- Slow wheel in a servo's gear train. It drives a pinion fixed in its centre.
- Datum: the wheel's underside, on its axis.
- Driving pinion: hardened, 13 teeth, module 0.3, 20°, shift +0.45, 9.6 mm away, teeth from −0.3 to 2.4.
- Centre pinion: its foot, from 0 to 2.2, has 12 stub teeth of module 0.4, 20°, shift +0.4, thinned by 0.01 mm, 5.02 mm over the crests and 4.12 mm at the roots.
- Neighbours that turn: a wheel up to −0.3 below, a wheel from 2.5 above; on the same axis below, a pinion with teeth of 4.77 mm up to −0.25 and a collar of 3.3 mm up to −0.05.
- Housing: a round room of 16 mm.
- Torque 0.74 N m for seconds, 0.24 N m steadily; 195 rpm; greased.
- Quantity: 20,000 a year.

The centres and the driving pinion fix 51 teeth, 15.63 mm over the tips, which leaves 0.2 mm to the housing. Material and fit are open.

The teeth carry 0.74 / 0.00765 = 97 N. Along the line of action that is 103 N on 2.2 mm of width, with flank radii of 0.67 and 2.62 mm: about 1,800 MPa for seconds. That calls for hard flanks, so the wheel is 16MnCr5, turned, broached, hobbed and case-hardened. Its width uses the height available and keeps 0.3 mm to the turning wheels on both sides, and 0.25 mm to the teeth of the pinion below.

The socket is broached to the form of the pinion's stub teeth, 5.0 mm across and 0.02 mm tight on crests and flanks. Its inner diameter of 4.2 mm clears the pinion's roots. It is too small to grind after hardening and stays as it comes out, so the fit has to be checked on the first batches.

CAD program (build123d, mm):

```python
"""Third wheel."""

import math
from collections import namedtuple
from build123d import *

Gear = namedtuple("Gear", "module teeth shift backlash")
PRESSURE_ANGLE = 20
WHEEL_1 = Gear(0.3, 50, -0.45, 0.02)
PINION_1, WHEEL_2 = Gear(0.3, 13, 0.45, 0.015), Gear(0.3, 51, -0.45, 0.02)
PINION_2, WHEEL_3 = PINION_1, WHEEL_2
PINION_3 = Gear(0.4, 12, 0.4, 0.01)
GEAR_EDGE = 0.1
TOOTH_PRESS = 0.02  # interference of toothed press fits


def tip_d(gear):
    return gear.module * (gear.teeth + 2 + 2 * gear.shift)


Cluster = namedtuple("Cluster", "wheel width pinion length socket pilot collar above crest bore")
FIRST = Cluster(WHEEL_1, 1.2, PINION_1, 3, 4.2, 3.5, 3.3, 0.2, 0.01, 2.05)
SECOND = FIRST._replace(wheel=WHEEL_2, width=1.4, pinion=PINION_2, length=4.1, crest=TOOTH_PRESS, bore=2.03)
THIRD = Cluster(WHEEL_3, 2.2, PINION_3, 7.3, 5, 4.2, 4, 0.25, SECOND.crest, SECOND.bore)
FIRST_RIM_BORE = 12
UP = (Align.CENTER, Align.CENTER, Align.MIN)


def teeth_outline(gear, tip, thinner=0, root=None):
    """Involute teeth up to the diameter tip; one tooth lies on +x."""
    pressure = math.radians(PRESSURE_ANGLE)
    pitch_r = gear.module * gear.teeth / 2
    base_r = pitch_r * math.cos(pressure)
    root_r = root / 2 if root else pitch_r - gear.module * (1.25 - gear.shift)
    tooth = gear.module * (math.pi / 2 + 2 * gear.shift * math.tan(pressure)) - gear.backlash - thinner

    def flank(r, middle, side):
        roll = math.acos(min(base_r / r, 1))
        half = tooth / 2 / pitch_r + math.tan(pressure) - pressure - math.tan(roll) + roll
        return r * math.cos(middle + side * half), r * math.sin(middle + side * half)

    step = 2 * math.pi / gear.teeth
    radii = (root_r, (root_r + tip / 2) / 2, tip / 2)
    edges = []
    for k in range(gear.teeth):
        rising = [flank(r, k * step, -1) for r in radii]
        falling = [flank(r, k * step, 1) for r in reversed(radii)]
        crest = (tip / 2 * math.cos(k * step), tip / 2 * math.sin(k * step))
        edges += [Edge.make_three_point_arc(*rising), Edge.make_three_point_arc(rising[-1], crest, falling[0]),
                  Edge.make_three_point_arc(*falling), Edge.make_line(falling[-1], flank(root_r, (k + 1) * step, -1))]
    return Face(Wire(edges))


def tooth_gaps(gear, radius=0):
    """What the hob takes out of a blank; radius: at the roots of the teeth, not drawn on this wheel."""
    tip = tip_d(gear) + 0.02
    teeth = teeth_outline(gear, tip)
    if radius:
        teeth = teeth.fillet_2d(radius, teeth.vertices().sort_by_distance((0, 0, 0))[:2 * gear.teeth])
    return Face(Wire.make_circle(tip / 2 + 1), [teeth.outer_wire()])


def socket_outline(cluster):
    """The broached hole that takes a pinion's stub teeth with a press fit."""
    return teeth_outline(cluster.pinion, cluster.socket, TOOTH_PRESS, cluster.pilot)


def turned(*points):
    """The half section of a round piece about z, from (diameter, z) corners."""
    return Face(Wire.make_polygon([(d / 2, 0, z) for d, z in points]))


def wheel_section(cluster, rim=0):
    """rim: how far it hangs down under the web."""
    tip, top, e = tip_d(cluster.wheel), rim + cluster.width, GEAR_EDGE
    return [(tip - 2 * e, 0), (tip, e), (tip, top - e), (tip - 2 * e, top)]


def blank(outside, bore=0, lead_in=0):
    """The half section of a turned blank; lead_in: the chamfer at both ends of its bore, if it has one."""
    top = outside[-1][1]
    inside = [(bore + 2 * lead_in, top), (bore, top - lead_in), (bore, lead_in), (bore + 2 * lead_in, 0)] if lead_in else [(bore, top), (bore, 0)]
    return turned(*outside, *inside)


cluster = THIRD
rim = 0

with BuildPart() as wheel:
    revolve(blank(wheel_section(cluster, rim)), Axis.Z)
    if rim:
        Cylinder(FIRST_RIM_BORE / 2, rim, align=UP, mode=Mode.SUBTRACT)
    extrude(tooth_gaps(cluster.wheel), rim + cluster.width, dir=(0, 0, 1), mode=Mode.SUBTRACT)
    extrude(socket_outline(cluster), rim + cluster.width, dir=(0, 0, 1), mode=Mode.SUBTRACT)

result = wheel.part
```
